A hip joint is driven at one end only; this arm supports its other end, so that the drive's slim bearing is spared most of the bending. The joint carries an 8 × 16 × 5 mm ball bearing on a stub, reaching 4.7 mm past the arm's inner face. The yoke's end face, 36 mm wide and lying 35 to 41 mm from the joint's axis, offers three M3 threads at −8, 0 and 8 mm and two 3 mm dowels at ±14 mm, standing out by 3 mm, all 38 mm from the axis. Up to 670 N acts at the bearing across the arm, parallel to that face. The arm goes on last, sideways over the bearing, and tolerances along the axis must not load it. Yearly need: 200.

A flat 7075 plate, 6 mm thick, does the job and mills simply. It is 36 mm wide like the yoke, and rounded at the bearing end.

The bearing slides into a 16 mm seat, 5 mm deep, where retaining compound holds its outer ring. A 1 mm lip with a 13 mm hole closes the seat. As the bearing enters by only 4.7 mm, 0.3 mm stays free under the lip and takes up the tolerances across the joint.

At the yoke, 670 N × 35 mm over 1,296 mm³ gives 18 MPa. Around the seat 10 mm of metal remains on each side.

The dowel holes are reamed to 3.02 mm, so the plate slides onto pins held tight in the yoke. They place the seat on the axis, while the three screws in 3.4 mm holes only clamp.

CAD program (FreeCAD, mm):

```python
"""Hip idler cheek."""

import FreeCAD as App
import Part
from FreeCAD import Vector

HIP_REACH = 41
CLEAR = {2: 2.2, 2.5: 2.7, 3: 3.4, 4: 4.5}
EDGE, LEAD_IN = 1, 0.3
DOWEL_SLIP = 3.02
IDLER_BEARING = (8, 16, 5)
CHEEK = 6
WIDTH, NOSE = 36, 18
Z = Vector(0, 0, 1)


def bore(d, depth, at, out=Z):
    return Part.makeCylinder(d / 2, depth, at, -out)


def seat(d, depth, at, out=Z, lead=LEAD_IN):
    """A bore with a lead-in or countersink."""
    return [bore(d, depth, at, out), Part.makeCone(d / 2 + lead, d / 2, lead, at, -out)]


def idler_seat():
    """For a 688 bearing, which slides in from z = 0 toward a lip."""
    at = Vector(0, 0, 0)
    return seat(IDLER_BEARING[1], IDLER_BEARING[2], at, -Z) + [bore(IDLER_BEARING[1] - 3, CHEEK, at, -Z)]


def rim(part):
    return [e for e in part.Edges if e.BoundBox.ZMin > CHEEK - 0.01]


def upright_edges(part, y):
    return [e for e in part.Edges
            if abs(e.CenterOfMass.z - CHEEK / 2) < 0.01 and abs(e.CenterOfMass.y - y) < 0.01
            and abs(abs(e.CenterOfMass.x) - WIDTH / 2) < 0.01]


def cheek_blank():
    blank = Part.makeBox(WIDTH, HIP_REACH + NOSE, CHEEK, Vector(-WIDTH / 2, -NOSE, 0))
    blank = blank.makeFillet(NOSE - 3, upright_edges(blank, -NOSE))
    return blank.makeFillet(2, upright_edges(blank, HIP_REACH))


cheek_screws = [(x * (WIDTH / 2 - 10), HIP_REACH - CHEEK / 2) for x in (-1, 0, 1)]
cheek_dowels = [(x * (WIDTH / 2 - 4), HIP_REACH - CHEEK / 2) for x in (-1, 1)]

part = cheek_blank()
part = part.makeChamfer(EDGE, rim(part))

holes = idler_seat()
holes += [bore(CLEAR[3], CHEEK, Vector(x, y, CHEEK)) for x, y in cheek_screws]
holes += [bore(DOWEL_SLIP, CHEEK, Vector(x, y, CHEEK)) for x, y in cheek_dowels]
for hole in holes:
    part = part.cut(hole)

result = part.removeSplitter()
Part.show(result)
```
